A robot's connection plate sits above its elbow motor and needs holding up on both sides. I want one piece that serves left and right, 6,000 a year.

Measure x outward from the forearm's centre line, y along it from the support's middle, z from the casting's posts. The posts have M4 threads at x 63, y ±25. The plate's underside is at z 123.5, with M4 screws from above at x 22, y ±25. The motor is 60 mm square, centred on x 0, and ends at z 40.5. The cover's wall is at x 68 where it comes nearest. A signal lamp's nut, 30 mm across corners, hangs through beside the centre line at x 8, y 0 on one side.

A cable bundle of 28 mm runs along y on the inner side, centred at x 22, z 66, and must be tied down at y −24 with a 4.8 mm tie. One earth terminal needs an M4 thread. The conduit on the plate drags at it with every swing.

The fixings are 41 mm apart sideways and 123.5 mm in height, which makes a Z: a foot on the posts, a riser and a shelf under the plate. Two bends in laser-cut DC01 give that without welding. The conduit's drag acts at the top of a tall riser, so I use 3.04 mm sheet, 66 mm wide.

The riser's inner face is at x 36, 6 mm clear of the motor and exactly where the 28 mm bundle touches it. Two slots above and below the bundle take the tie. A 30 by 80 mm window also goes through the riser.

The plate's screws come from above into a closed space, so the shelf has clinch nuts, and the foot has another for the earth terminal. A 34 mm cut in the shelf clears the lamp's nut. Every screw hole is symmetrical about y 0, so the same piece turned round fits the other side. Zinc plating keeps the earth contact conductive.

The part in build123d (millimetres):

```python
"""Plate support.

x and y are the brief's; z is the height above the robot's table, so the posts' tops are at z 326.
LAMP_AT, USER_SCREWS and ARM_TIE are in the forearm's axes: x along it from the elbow, y across it.
"""

import math
from collections import namedtuple
from build123d import *

CENTRE = [(0, 0)]
CLEAR = {3: 3.4, 4: 4.5, 5: 5.5, 8: 9}
Clinch = namedtuple("Clinch", "hole knurl shank d height")
CLINCH = {3: Clinch(4.2, 4.3, 1.4, 6.3, 1.5), 4: Clinch(5.4, 5.5, 1.4, 7.9, 2)}  # self-clinching nuts for sheet from 1.4
THICK_SHEET = 3.04


def both_sides(*spots):
    return [(x, side * y) for x, y in spots for side in (1, -1)]


def corners(length, width, centre=(0, 0)):
    return [(centre[0] + a * length / 2, centre[1] + b * width / 2) for a, b in ((1, 1), (-1, 1), (-1, -1), (1, -1))]


def tan(angle):
    return math.tan(math.radians(angle))


SLEEVE_D = 28
POST_TOP = 326
SUPPORT_X, SUPPORT_PITCH, SUPPORT_FOOT_Y = 33, 50, 63
USER_Z = 449.5
LAMP_AT = (SUPPORT_X, -8)
USER_SCREWS = corners(SUPPORT_PITCH, 44, (SUPPORT_X, 0))
LAMP_THREAD = 22
SUPPORT_W, SUPPORT_RISER, SUPPORT_WINDOW, SUPPORT_EARTH = 66, 36, (30, 80), (54, 0)
SUPPORT_PATH = [(15, USER_Z - THICK_SHEET), (SUPPORT_RISER, USER_Z - THICK_SHEET), (SUPPORT_RISER, POST_TOP), (67.5, POST_TOP)]
TIE_NECK = 24
TIE_W = 4.8
ARM_TIE = (57, SUPPORT_RISER - SLEEVE_D / 2, 392)


def rounds(d, z0, z1, at=CENTRE, mode=Mode.ADD):
    with Locations(*[(x, y, (z0 + z1) / 2) for x, y in at]):
        Cylinder(d / 2, abs(z1 - z0), mode=mode)


def holes(d, z0, z1, at=CENTRE):
    rounds(d, z0, z1, at, Mode.SUBTRACT)


def bend_angles(path):
    """The turn at each corner of a sheet's path; positive is toward the side that has the thickness."""
    ways = [math.degrees(math.atan2(b[1] - a[1], b[0] - a[0])) for a, b in zip(path, path[1:])]
    return [(after - before + 180) % 360 - 180 for before, after in zip(ways, ways[1:])]


def bent_strip(path, thickness, width):
    """Sheet whose underside follows a path of (x, z); the inner radius of each bend is one thickness."""
    under, turns = [Vector(p) for p in path], [0, *bend_angles(path), 0]
    ways = [(b - a).normalized() for a, b in zip(under, under[1:])]
    over = [p + (Vector(-w.Y, w.X) - w * tan(turn / 2)) * thickness for p, w, turn in zip(under, [ways[0], *ways], turns)]
    with BuildSketch(Plane.XZ) as side:
        Polygon(*under, *over[::-1], align=None)
        for low, high, turn in list(zip(under, over, turns))[1:-1]:
            for corner, outside in ((low, turn > 0), (high, turn < 0)):
                fillet(side.vertices().sort_by_distance(corner)[0], thickness * (2 if outside else 1))
    extrude(side.sketch, amount=width / 2, both=True)


with BuildPart() as support:
    bent_strip(SUPPORT_PATH, THICK_SHEET, SUPPORT_W)
    holes(LAMP_THREAD + 12, USER_Z - THICK_SHEET, USER_Z, [(-LAMP_AT[1], 0)])
    holes(CLINCH[4].hole, USER_Z - THICK_SHEET, USER_Z, both_sides((USER_SCREWS[0][1], SUPPORT_PITCH / 2)))
    holes(CLEAR[4], POST_TOP, POST_TOP + THICK_SHEET, both_sides((SUPPORT_FOOT_Y, SUPPORT_PITCH / 2)))
    holes(CLINCH[4].hole, POST_TOP, POST_TOP + THICK_SHEET, [SUPPORT_EARTH])
    with BuildSketch(Plane.YZ.offset(SUPPORT_RISER)):
        with Locations((0, ARM_TIE[2])):
            RectangleRounded(*SUPPORT_WINDOW, 4)
        with Locations(*[(SUPPORT_X - ARM_TIE[0], ARM_TIE[2] + side * (TIE_NECK + 4) / 2) for side in (1, -1)]):  # for the harness tie
            Rectangle(TIE_W + 1.2, 4)
    extrude(amount=THICK_SHEET, mode=Mode.SUBTRACT)

result = support.part
```
